Eight posts hang a battery tray under a mobile robot's chassis plate. Take heights from the tray's top face, and depths from the post's outer face.
- Tray and plate are 180.6 mm apart. An M6 screw enters each end, 17 mm deep from the outer face: 14 mm long from below, 18 mm from above.
- On the outer face, on its middle line, M4 screws hold a bumper block at 16.6 mm, a fuse holder at 87.6 and 129.6 mm, and a battery strap at 158.6 mm. They enter up to 9 mm.
- The bumper block straddles the post with a slot 20.6 mm wide.
- Only two posts carry fuses, but the fitters want one kind of post.
- Load: 40 kg of batteries on eight posts, about 50 N of pull each; allow three times that for bumps.
- Dry rooms. Needed: 160 a year.

At 150 N the load hardly counts: the 20 x 25 mm section would see 0.3 MPa. The screws and the bumper block's slot settle the size. A width of 20 mm enters the 20.6 mm slot and leaves 7 mm of metal on each side of an M6 thread.

So the post is a length of 6061-T6 flat bar, sawn to 180.6 mm, then drilled and tapped in a jig. No face needs milling. The saw cut sets the distance between tray and plate, so all eight are cut to one stop.

The end threads are 22 mm deep, which leaves room below the 18 mm screw. The M4 holes are 12 mm deep. The lowest and the highest cross the end threads' height, and at 12 mm they stop 2 mm short of them. The fuse holes are in every post, so there is one drawing and one jig.

The part in build123d (millimetres):

```python
"""Lower post. Its origin is on the ground, on the robot's middle axis: the tray's top face is at z = 31.4, and the post's outer face at y = -246."""

from functools import cache
from build123d import *

GROUND_CLEAR = 25.4
BLOCK_Z = (38, 240)
BLOCK_H = 20
TRAY_T = 6
TRAY_TOP = GROUND_CLEAR + TRAY_T
CHASSIS_Z = 212
POST_W, POST_D, POST_FACE, POST_SCREW_R = 20, 25, 246, 229
STRING_FUSE = (30, 16, 10)
STRING_FUSE_Z = 140
BAR_Z = 190
EAR = 12
EAR_T = 3
DOWN = (Align.CENTER, Align.CENTER, Align.MAX)
FLIP = Rot(180, 0, 0)


def facing(angle, radius, z):
    """A place on a cylinder, so many degrees from the front, with its z outward and its y up."""
    return Rot(0, 0, angle) * Pos(0, -radius, z) * Rot(90, 0, 0)


def drill(places, diameter, depth):
    with Locations(*places):
        Cylinder(diameter / 2, depth, align=DOWN, mode=Mode.SUBTRACT)


def ears(size):
    return [Pos(side * (size[0] + EAR) / 2, 0, EAR_T) for side in (-1, 1)]


def post_bar(low, high):
    with Locations((0, -POST_FACE, low)):
        Box(POST_W, POST_D, high - low, align=(Align.CENTER, Align.MIN, Align.MIN))


STRING_FUSE_SEAT = facing(0, POST_FACE, STRING_FUSE_Z) * Rot(0, 0, 90)


@cache
def make_lower_post():
    with BuildPart() as post:
        post_bar(TRAY_TOP, CHASSIS_Z)
        drill([Pos(0, -POST_SCREW_R, CHASSIS_Z), Pos(0, -POST_SCREW_R, TRAY_TOP) * FLIP], 6, 22)
        drill([facing(0, POST_FACE, z) for z in (BLOCK_Z[0] + BLOCK_H / 2, BAR_Z)], 4, 12)
        drill([STRING_FUSE_SEAT * at * Pos(0, 0, -EAR_T) for at in ears(STRING_FUSE)], 4, 12)
    return post.part


result = make_lower_post()
```
